When the user of a hand hoist lets go, this disc stops the load. It turns on a 29.7 mm boss, clamped between two friction discs of 49.5 mm outside diameter, in a space 4 mm wide. Two hardened pawls, also 4 mm thick, are pivoted on opposite sides, 41 mm from the disc's axis, and their noses reach in to 27.3 mm. The disc must turn freely one way under the pawls and be caught within 25 degrees the other way. At the proof load it holds 40 N m, and one pawl alone must be able to take that. Its faces rub dry on the friction discs while a load is lowered, so they must be flat and must not carry a soft coating. The hoist maker needs 20,000 a year.

Eighteen teeth catch the load within 20 degrees. The number is even, so the two opposite pawls drop in together. Each tooth has a radial face for the pawl and a long slope that lifts it on the way round. The disc is about 62 mm over the tips and 55 mm at the roots, so the teeth stand clear of the friction discs.

On one pawl, 40 N m at about 29 mm is 1.4 kN. The roots have a 1.05 mm radius to spread that stress, and the tips 0.8 mm so they don't chip. The bore is 30 mm, which leaves 0.3 mm of play on the boss.

It is blanked from C45 with stock all round. The sheared edge is too rough to meet a pawl, so the teeth are milled. After hardening both faces are ground flat. It is phosphated, since plating would smear on the friction faces.

CAD program (CadQuery, mm):

```python
"""Ratchet disc."""

import math
import cadquery as cq

BOSS_D = 30
RATCHET_T = 4
RATCHET_TEETH, RATCHET_R, RATCHET_ROOT = 18, 31, 27.5


def polar(r, angle):
    a = math.radians(angle)
    return (r * math.cos(a), r * math.sin(a))


def ratchet_outline():
    """The steep faces meet the pawls when the load turns it anticlockwise."""
    points = [
        polar(r, 360 * k / RATCHET_TEETH)
        for k in range(RATCHET_TEETH)
        for r in (RATCHET_R + 0.5, RATCHET_ROOT - 0.5)
    ]
    return (
        cq.Sketch()
        .polygon(points + points[:1])
        .vertices()
        .filter(lambda v: v.Center().Length < RATCHET_ROOT)
        .fillet(1.05)
        .reset()
        .vertices()
        .filter(lambda v: v.Center().Length > RATCHET_R)
        .fillet(0.8)
        .reset()
    )


ratchet = (
    cq.Workplane("XY")
    .placeSketch(ratchet_outline())
    .extrude(RATCHET_T)
    .faces(">Z")
    .workplane(origin=(0, 0, 0))
    .hole(BOSS_D)
)

result = ratchet
```
